A 10 kg power unit hangs in a 19 inch rack by two brackets at its front, and this is that bracket. One design should serve left and right; we need 4,000 a year.

Measure from the body's side, its front face and its mid-height. The body is 442 mm wide and 43.5 mm high. The rack follows EIA-310: 482.6 mm over the brackets, screws 465.1 mm apart and 31.75 mm above each other, slots 10 x 7 mm. Behind the rack face there is 450 mm between the rails. The body offers four M4 threads a side, 20 and 50 mm back, 5.5 mm above and below mid-height. An M3 post with a 5.4 mm clinch shank sits in the front face, 10.15 mm out from the body.

The unit's centre of mass lies about 250 mm behind the rails, so each bracket takes 50 N down and 12 N·m of tilt.

Tilt governs this bracket. 12 N·m over 31.75 mm puts 378 N on each rack screw, 10.4 mm out from the middle of the leg. Half the 41 mm leg height then sees 378 x 10.4 / (20.5 x 2.28² / 6) = 220 MPa. Mild steel guarantees 140 MPa, so I choose S355 sheet, 2.28 mm thick. At 1.21 mm the stress would be about 830 MPa.

The shape is a plain angle: a face reaching 20.3 mm out and a leg 60 mm long. It is symmetrical about mid-height, so the same piece turns over for the other side.

Over both legs the unit measures 446.6 mm. Raised M4 heads of about 3 mm would exceed 450 mm, so the four holes are countersunk, 1.5 mm deep in the 2.28 mm sheet. The rack slots start 2.4 mm clear of the bend. A progressive die makes it, followed by tumbling and zinc plating.

The part in CadQuery (millimetres):

```python
"""Ear."""

import cadquery as cq

W = 442
H = 43.5
FLAT_HEAD = {3: (3.8, 5.6), 4: (4.5, 7.5)}  # hole and head of undercut countersunk screws: DIN 965 heads
RACK_W, RACK_HOLES, RACK_RISE, RACK_SLOT = 482.6, 465.1, 31.75, (10, 7)
EAR_T, EAR_BEND, EAR_W, EAR_CORNER = 2.28, 1.85, (RACK_W - W) / 2, 2
EAR_NECK, EAR_LEG_H, EAR_LEG = 5, 41, 60  # length of the leg
EAR_SCREWS = [(y, dz) for y in (20, 50) for dz in (-5.5, 5.5)]
POST_D = 5.4
SIDES = (-1, 1)

r = EAR_T + EAR_BEND

plate = (
    cq.Workplane("XY")
    .box(EAR_W - EAR_NECK, H, EAR_T, centered=(True, True, False))
    .edges("|Z")
    .fillet(EAR_CORNER)
    .translate(((EAR_NECK + EAR_W) / 2, 0, 0))
)

# The neck, the bend and the leg
leg = (
    cq.Workplane("XZ")
    .moveTo(r + EAR_NECK, 0)
    .lineTo(r, 0)
    .tangentArcPoint((0, r), relative=False)
    .lineTo(0, EAR_LEG)
    .lineTo(EAR_T, EAR_LEG)
    .lineTo(EAR_T, r)
    .tangentArcPoint((r, EAR_T), relative=False)
    .lineTo(r + EAR_NECK, EAR_T)
    .close()
    .extrude(EAR_LEG_H / 2, both=True)
)

ear = (
    plate.union(leg)
    .copyWorkplane(cq.Workplane("XY"))
    .pushPoints([((RACK_HOLES - W) / 2, s * RACK_RISE / 2) for s in SIDES])
    .slot2D(*RACK_SLOT)
    .cutBlind(EAR_T)
    .copyWorkplane(cq.Workplane("XY"))
    .moveTo(EAR_W / 2, 0)
    .circle(POST_D / 2)
    .cutBlind(EAR_T)
    .copyWorkplane(cq.Workplane("YZ", origin=(EAR_T, 0, 0)))
    .pushPoints([(dz, y) for y, dz in EAR_SCREWS])
    .cskHole(*FLAT_HEAD[4], 90, depth=EAR_T)
)

result = ear
```
